For the free-running film rollers of a wrapping machine, please design the end piece that carries the bearing in the tube.

- Tube: drawn aluminium, 40 mm outside, 36 mm inside, 524 mm long.
- Bearing: 12 × 32 × 10 mm ball bearing, one at each end. Their outer faces are 528 mm apart and level with the roller's ends.
- Inside, a 16 mm sleeve on the axle runs between the inner rings and must stay free.
- Outside, a 16 mm spacer presses on the inner ring.

The film pulls on the busiest roller with 400 N, shared by its two ends, and turns it at about 525 rpm. The halls are dry and dusty. There are six rollers in a machine, and so 2,400 end pieces a year.

The piece sits between a drawn tube, whose bore varies, and a bearing that must not be squeezed hard. Acetal gives a little and suits both fits. At 2,400 a year it is turned from bar, with no mould to keep.

A 40 mm rim, 2 mm thick, stops on the tube's end; two of them bring 524 mm to 528. Behind it the plug is 36.08 mm across and knurled to grip the bore, with a chamfer at its tip.

The bearing seat is 31.91 mm across and 10 mm deep, so the bearing ends flush with the rim. About 2 mm of plastic is left round it, backed by the tube, which keeps 200 N from spreading the seat. A 4 mm thick shoulder stops the outer ring. Its 26 mm hole clears the 16 mm sleeve by 5 mm all round.

CAD program (build123d, mm):

```python
"""Idler cap."""

import math
from build123d import *

BEARINGS = {6002: (15, 32, 9), 6004: (20, 42, 12), 6201: (12, 32, 10), 6202: (15, 35, 11), 6905: (25, 42, 9)}
IDLER_D = 40
IDLER_BORE = 36
TUBE_PLUG = (IDLER_BORE + 0.08) / 2  # knurled, to grip the drawn tube


def outline(*corners):
    """A closed sketch through corners (u, v), or (u, v, radius) where one is rounded."""
    points, edges, ends = [Vector(tuple(c)[:2]) for c in corners], [], []
    for k, corner in enumerate(corners):
        p, radius = points[k], tuple(corner)[2] if len(tuple(corner)) > 2 else 0
        back, on = (points[k - 1] - p).normalized(), (points[(k + 1) % len(points)] - p).normalized()
        half = math.radians(back.get_angle(on)) / 2
        reach = radius / math.tan(half)
        ends.append((p + back * reach, p + (back + on).normalized() * (radius / math.sin(half) - radius) if radius else p, p + on * reach))
    for (a, b, c), following in zip(ends, ends[1:] + ends[:1]):
        if (a - c).length > 1e-6:
            edges.append(Edge.make_three_point_arc(a, b, c))
        if (c - following[0]).length > 1e-6:
            edges.append(Edge.make_line(c, following[0]))
    face = Face(Wire(edges))
    return face if face.normal_at().Z > 0 else -face


def spin(*profile, place=Location(), mode=Mode.ADD):
    """Revolves (radius, z) corners about z."""
    revolve(place * (Plane.XZ * outline(*profile)), Axis.Z.located(place), mode=mode)


POM_SEAT = (BEARINGS[6201][1] - 0.09) / 2

r = IDLER_D / 2
with BuildPart() as cap:
    spin((16.4, 0), (r, 0), (r, -2), (TUBE_PLUG, -2), (TUBE_PLUG, -13), (r - 2.3, -14), (13, -14), (13, -10), (POM_SEAT, -10), (POM_SEAT, -0.4))

result = cap.part
```
